A glass lifter's turning frame is a square ring of tubes with a 350 mm square opening. This plate fills the opening and joins the ring to a round hub housing of 100 mm diameter at its centre, with both joints welded. It also gives the turn lock its stops: a 10 mm plunger tip, 92 mm from the centre, must drop in at every 45 degrees and reaches 8 mm past the plate's front. The pane's 3.9 kN acts either straight along the hub's axis or across it, 93 mm behind the plate. The lock pushes with 1.1 kN. It works outdoors in dry weather, and 300 a year are wanted.

One flat S355 plate can be both the web of the frame and the index disc. It is 350 mm square and 8 mm thick, laser-cut in one go, so hub hole and slots share one set-up and their spacing needs no further machining.

The eight slots are radial, 20 mm long, from 78 to 98 mm off the centre. Their straight sides fix the angle, and leave the plunger's radius free by 0.7 mm outward and 8.7 mm inward. They are 10.6 mm wide; the 0.6 mm allows for the cut edge and a powder coat, and costs 0.3 / 92, about 0.2 degrees, of play each way. The round tip meets a straight side along a line, 7 mm long short of its cone, so 1.1 kN gives a Hertz pressure of √(1,100 × 115,000 / (π × 7 × 5)), about 1,070 MPa. S355 starts to yield under such a line at about 1.8 × 355 = 640 MPa, so the side beds in a little. The contact is only 0.2 mm wide, which on a 5 mm radius is about a micron deep, and the lock holds.

The centre hole is 100.3 mm, to slip over the housing before welding.

CAD program (CadQuery, mm):

```python
"""Face plate."""

import cadquery as cq

HOUSING_D = 100
TURN_TIP_D = 10
FRAME = 450
TUBE = 50
FACE_T = 8
FACE_HOLE = HOUSING_D + 0.3
SLOT_COUNT, SLOT_W, SLOT_FROM, SLOT_TO = 8, TURN_TIP_D + 0.6, 78, 98  # the play is for a laser-cut, powder-coated slot

result = (
    cq.Workplane("XY")
    .box(FRAME - 2 * TUBE, FRAME - 2 * TUBE, FACE_T, centered=(True, True, False))
    .edges("|Z")
    .fillet(2)
    .faces(">Z")
    .workplane(origin=(0, 0, FACE_T))
    .hole(FACE_HOLE)
    .polarArray((SLOT_FROM + SLOT_TO) / 2, 0, 360, SLOT_COUNT)
    .slot2D(SLOT_TO - SLOT_FROM, SLOT_W)
    .cutThruAll()
)
```
